This is the right side cover of a delivery robot's cabin, from the door jamb round to the back. Datum: on the floor midway between the drive wheels; x right, y to the back.

The cabin's side is at x = 208. Its front corner has R55 about (153, −160); from z = 446 to 704 the rear corner has R198 and ends at y = 200. Elsewhere it shares its outline with the rear cover and the cap: R163 to y = 200 at z = 248, where the side draws in to x = 196; R175 to y = 212 at z = 278 to 343 and 422 to 434; R200 to y = 195 at z = 357 to 408; R186 to y = 201 at z = 722; R153 to y = 204 at z = 741; R100 to y = 210 at the cap. The rear cover begins at x = 114.5, the cap at z = 760. Front covers take the corner ahead of y = −160 below z = 287.5 and above 720.5; between them the door's heel ends 64 degrees round the corner and needs 3 mm. Behind a line from (y −106, z 175) to (−84, 278), keep everything below z = 248 open for a scanner.

Posts have outer faces at x = 188, at y = −145 and 5. Tapping screws, 4.2 mm, come through them from inside at z = 289, 467, 540 and 718 and stand out 12 mm.

Guests lean on it with 90 N; lithium batteries are near. 2,000 a year.

The screws come from inside and need bosses there, so the cover is injection moulded, in self-extinguishing ABS with 3 mm walls. As far back as y = 5 the posts take a leaning guest. Behind that the last 195 mm round to the rear edge is fixed to nothing: reckoned as a plain strip of ABS (2,300 MPa), 3 mm thick and 510 mm tall, bent round the corner, it would give some 70 mm there under 90 N. The compartment's liner catches it sooner, with its back corner at (156, 122), 6 mm behind the wall. By then the edge has gone in 11 mm, and under the full load it goes 6 mm farther; 17 mm still opens the seam wide. So three steel stays, 25 × 3 mm, are asked of the designer of the cabin's rear post, which is 20 mm square about (60, 165); until it has them, the corner isn't held. They sit on its front face, as the back face carries the screws of other covers, at z = 400, 530 and 670. Straight stays that end at x = 120 would stop up to 8 mm short of the wall, so each is cranked back, and its end is bent to lie against the wall's inside from x = 118 to 130. Reckoned as a cantilever 64 mm long, one stay gives 0.7 mm under the full 90 N. With them a tougher plastic is unnecessary.

Eight bosses reach 17 mm from the wall to the posts. Their 3.5 mm holes are 16.5 mm deep, so the 12 mm of screw never touches the bottom. They taper for the mould, and their roots are rounded to only 0.8 mm so that little plastic gathers behind the visible face.

A plain side this tall would flex and show every ripple. Two recessed panels, 8 mm deep and 110 mm wide, stiffen it. They lie between the two rows of bosses and leave 9 mm to the plane of the posts.

At the door the edge is cut aslant, so the leaf's heel can turn in past it. In front of the scanner's opening a cheek runs down to z = 175. Its rear wall stands 14 mm deep along the mould's draw, and with square faces it would drag as the mould opens. Both faces therefore lean 1 degree, so that the wall's outer edge lies 0.24 mm farther forward than its inner one. Seams to the neighbours are 0.5 mm.

The model, in build123d:

```python
"""Right skin."""

import functools
import math
from build123d import *

WALL = 3
COVE = WALL / 2
ROOT_COVE = 0.8
SEAM = 0.5  # between neighbouring skins
X, Y, Z = Vector(1, 0, 0), Vector(0, 1, 0), Vector(0, 0, 1)
SIDES = (-1, 1)  # left, right
CABIN_HALF, CABIN_FRONT, CORNER_R = 208, -215, 55
CORNER = Vector(CABIN_HALF - CORNER_R, CABIN_FRONT + CORNER_R)
BAND_Z = 175
SLOT_EDGE = ((-106, BAND_Z), (-84, 278))  # front end of the lidar slot: y, z
CHEEK_DEPTH, CHEEK_DRAFT = 14, 1  # of the cheek's rear wall; it leans forward on its way out
BACK_ROWS = [(248, 196, 200, 163, 0), (278, 208, 212, 175, 0.2), (343, 208, 212, 175, -0.6), (357, 208, 195, 200, -0.6), (408, 208, 195, 200, 0.6),
             (422, 208, 212, 175, 0.6), (434, 208, 212, 175, -0.6), (446, 208, 200, 198, -0.6), (704, 208, 200, 198, 0)]  # z, half width, rear y, rear radius, rise
EAVE_ROWS = [(704, 208, 200, 198, 0), (722, 208, 201, 186, 0.2), (741, 208, 204, 153, 0.4), (761, 208, 210, 100, 0.5)]
RECESS_Y, RECESS_DEPTH = (-128, -18), 8
RECESS_Z = ((362, 522), (560, 700))
REAR_SEAM_X = 115
DOOR_MID, DOOR_HEIGHT, DOOR_GAP = 504, 233, 3
DOOR_WRAP, HEEL_CUT = 64, 35  # degrees: round the corner, and from straight ahead to the cut at the leaf's heel
DOOR_CORNER = 12
DOORWAY_CORNER = 8
CAP_Z = 760
LINER = (316, 310, 242)
SHELF_T = 2
HEADROOM = 1
ROOF_Z = DOOR_MID + SHELF_T / 2 + LINER[2] + 2 * WALL + HEADROOM
FLOOR_TOP = 2 * DOOR_MID - ROOF_Z
LINER_Z = [z + WALL + LINER[2] / 2 for z in (DOOR_MID + SHELF_T / 2, FLOOR_TOP)]
POST = 20
SIDE_POST_X = 178
SIDE_POST_Y = (-145, 5)
ACCESS_Z = 89
SKIN_SCREW_Z = [z + s * ACCESS_Z for z in LINER_Z for s in SIDES]
LEAF_TOP = DOOR_MID + DOOR_HEIGHT - DOOR_GAP / 2


def rod(d, start, way, length, mode=Mode.ADD, draft=0):
    """A round boss or hole in the piece that is being built; with draft it widens along its way."""
    place = Plane(Vector(start), z_dir=way)
    end = d / 2 + length * math.tan(math.radians(draft))
    add(Solid.make_cone(d / 2, end, length, place) if draft else Solid.make_cylinder(d / 2, length, place), mode=mode)


def bore(d, start, way, length, draft=0):
    rod(d, start, way, length, Mode.SUBTRACT, draft)


def room(xs, ys, zs):
    """The box between two values of x, y and z."""
    low = [min(v) for v in (xs, ys, zs)]
    return Solid.make_box(*(abs(b - a) for a, b in (xs, ys, zs)), Plane(tuple(low)))


def block(xs, ys, zs, mode=Mode.ADD):
    add(room(xs, ys, zs), mode=mode)


def across(side, x0, x1):
    """A side view (y, z), which may change with x, drawn out along x."""
    return Solid.make_loft([Wire.make_polygon([(x, y, z) for y, z in side(x)]) for x in (x0, x1)], ruled=True)


def inside_corners(piece, where=lambda p: True, least=30, core=False):
    """The hollow edges of the piece that is being built (of a core, the edges that form them), at whose middle the surface turns by so many degrees at least."""
    sides, found = {}, []
    for face in piece.faces():
        for edge in face.edges():
            if edge.length > 0.01 and where(edge @ 0.5):
                sides.setdefault(edge, []).append(face.normal_at(edge @ 0.5))
    for edge, normals in sides.items():
        a, b = normals[0], normals[-1]
        if a.get_angle(b) > least and (a.cross(b).dot(edge % 0.5) > 0) == core:
            found.append(edge)
    return found


def polar(r, degrees):
    return Vector(r, 0).rotate(Axis.Z, degrees)


def outline(z, plan, inset=0):
    """A plan as a level wire of four lines and four arcs."""
    half, front, rf, rear, rr = plan[0] - inset, plan[1] + inset, plan[2] - inset, plan[3] - inset, plan[4] - inset
    corners = [(half - rf, front + rf, rf, -90), (half - rr, rear - rr, rr, 0), (rr - half, rear - rr, rr, 90), (rf - half, front + rf, rf, 180)]
    arcs = [[Vector(x, y, z) + polar(r, a + turn) for turn in (0, 45, 90)] for x, y, r, a in corners]
    return Wire([edge for k in range(4) for edge in (Edge.make_line(arcs[k - 1][2], arcs[k][0]), Edge.make_three_point_arc(*arcs[k]))])


def frame(place, width, height, r):
    """A rounded rectangle as a wire on a plane."""
    return place * outline(0, (width / 2, -height / 2, r, height / 2, r))


def slot_edge(shift, z0, z1, y):
    """Side view of all between the slanted front end of the lidar slot and y."""
    (ya, za), (yb, zb) = SLOT_EDGE
    return [(y, z0), *((ya + shift + (yb - ya) * (z - za) / (zb - za), z) for z in (z0, z1)), (y, z1)]


@functools.cache
def cabin_body(inset=0):
    wires = lambda rows: [outline(z + rise * inset - (0.2 if inset and z == BACK_ROWS[0][0] else 0), (half, CABIN_FRONT, CORNER_R, rear, r), inset) for z, half, rear, r, rise in rows]
    with BuildPart() as body:
        add(Solid.make_loft(wires(BACK_ROWS), ruled=True))
        add(Solid.make_loft(wires(EAVE_ROWS)))
    return body.part


@functools.cache
def side_body(inset=0):
    """The cabin with the cheek and the two recessed panels of its right side."""
    y, wide = sum(RECESS_Y) / 2, RECESS_Y[1] - RECESS_Y[0]
    cheek = lambda x: slot_edge((CABIN_HALF - CHEEK_DEPTH - x) * math.tan(math.radians(CHEEK_DRAFT)) - inset, BAND_Z - inset, SLOT_EDGE[1][1] + 5, CORNER.Y)
    with BuildPart() as body:
        add(cabin_body(inset))
        add(across(cheek, CABIN_HALF - (40 if inset else CHEEK_DEPTH), CABIN_HALF - inset))
        for z0, z1 in RECESS_Z:
            rims = [frame(Plane((CABIN_HALF - deep - inset, y, (z0 + z1) / 2), Y, X), wide - 2 * deep + 0.8 * inset, z1 - z0 - 2 * deep + 0.8 * inset, 26 - deep + 0.4 * inset) for deep in (-1, RECESS_DEPTH)]
            add(Solid.make_loft(rims, ruled=True), mode=Mode.SUBTRACT)
    return body.part


def doorway(grow, corner):
    """The right half of the door opening; its side is cut aslant, so that the leaf's heel turns in past the jamb."""
    out, heel = polar(1, HEEL_CUT - 90), CORNER + polar(CORNER_R, DOOR_WRAP - 90)
    place = Plane(heel + Z * DOOR_MID + out * 30, x_dir=polar(1, HEEL_CUT), z_dir=out)
    rim = frame(place.shift_origin(place.origin - place.x_dir * 140), 280 + 2 * grow, 2 * (LEAF_TOP - DOOR_MID + grow), corner)
    return Solid.extrude(Face(rim), out * -260)


def door_opening(grow=0):
    half = doorway(DOOR_GAP + grow, DOORWAY_CORNER + grow).intersect(room((0, 250), (-300, CORNER.Y), (0, 900))).solid()
    return [half, half.mirror(Plane.YZ)]


JAMB_HALF = LEAF_TOP - DOOR_MID - DOOR_CORNER - 3  # the side skins line the doorway over this height


@functools.cache
def make_right_skin():
    with BuildPart() as skin:
        add(side_body())
        add(side_body(WALL), mode=Mode.SUBTRACT)
        block((REAR_SEAM_X, 250), (CORNER.Y - 25, 300), (BAND_Z - 1, CAP_Z - SEAM), Mode.INTERSECT)
        for s in SIDES:  # the front covers take the corner below and above the doors
            block((0, 250), (-300, CORNER.Y), (DOOR_MID + s * (JAMB_HALF - SEAM), DOOR_MID + s * 400), Mode.SUBTRACT)
        add(door_opening()[0], mode=Mode.SUBTRACT)
        fillet(inside_corners(skin, lambda p: p.Y > CORNER.Y + 1 and p.Z > SLOT_EDGE[1][1]), COVE)  # recesses and ribs
        fillet(inside_corners(skin, lambda p: p.Z < BACK_ROWS[0][0] - 1), COVE)  # cheek
        face = SIDE_POST_X + POST / 2
        for y in SIDE_POST_Y:  # screw bosses
            for z in SKIN_SCREW_Z:
                rod(8.4, (face, y, z), X, CABIN_HALF - face - 2, draft=1)
                bore(3.5, (face, y, z), X, CABIN_HALF - face - WALL - 0.5, draft=-0.5)
        fillet(inside_corners(skin, lambda p: abs(p.X - CABIN_HALF + WALL) < 0.1 and p.Z > SLOT_EDGE[1][1] + WALL), ROOT_COVE)
    return skin.part


result = make_right_skin()
```
